The head tube joins a bicycle's frame to its steering and carries the two headset cups. The cups are 34 mm press-in cups that go 11 mm deep; their flanges seat 160 mm apart, square to the axis, and a 28.6 mm steerer turns between them. Measured up from the lower flange face, a 35 mm down tube meets the axis at 43 mm, 101 degrees from the upward axis, and a 32 mm top tube at 124 mm, 62 degrees from it. Both come from behind, and the top tube has no other outlet at this end for gas during joining. Hard braking presses each cup sideways with about 2 kN. It lives outdoors in rain and salt, and 3,000 are needed a year.

Two steel tubes have to be welded to this piece and two bearings must stay in line afterwards, so I turn it from thick S355 tube, 40 mm outside and 160 mm long. The 32 mm bore clears the steerer by 1.7 mm a side.

Each end has a seat of 33.85 mm, 12 mm deep, so the cup's flange lands before its skirt touches bottom. The wall there is still 3.1 mm. The top tube's joint reaches about 5 mm up over the upper seat, and the down tube's starts about 9 mm above the lower one. Welding heat will pull the seats and the end faces, so the seats are turned 0.1 mm a side small and each end is left 0.3 mm long. After welding, a piloted head-tube cutter reams the seats in line and faces the ends square, 160 mm apart; a hone would only follow the pulled bores. Seats and faces are then masked while the frame is powder coated.

A 4 mm hole at 124 mm, on the rear side, lets the top tube breathe into the bore.

The part in FreeCAD (millimetres):

```python
"""Head tube."""

import FreeCAD as App
import Part
from FreeCAD import Vector

PLATE_T = 20
LOWER_PLATE = 388
HEADSET_H = 11
HEAD_L = 160
HEAD_FOOT = LOWER_PLATE + PLATE_T + HEADSET_H
HEAD_D, HEAD_BORE = 40, 32
CUP_SEAT, CUP_DEPTH = 33.85, 12  # for 34 mm headset cups (EC34)
VENT = 4
TOP_AT = 543

# A bore with a seat at each end
tube = Part.makeCylinder(HEAD_D / 2, HEAD_L)
tube = tube.cut(Part.makeCylinder(HEAD_BORE / 2, HEAD_L))
for z in (HEAD_L - CUP_DEPTH, 0):
    tube = tube.cut(Part.makeCylinder(CUP_SEAT / 2, CUP_DEPTH, Vector(0, 0, z)))

vent = Part.makeCylinder(
    VENT / 2, 12, Vector(-HEAD_D / 2 - 12 / 2, 0, TOP_AT - HEAD_FOOT), Vector(1, 0, 0)
)
tube = tube.cut(vent)  # vents the top tube

result = tube
Part.show(result)
```
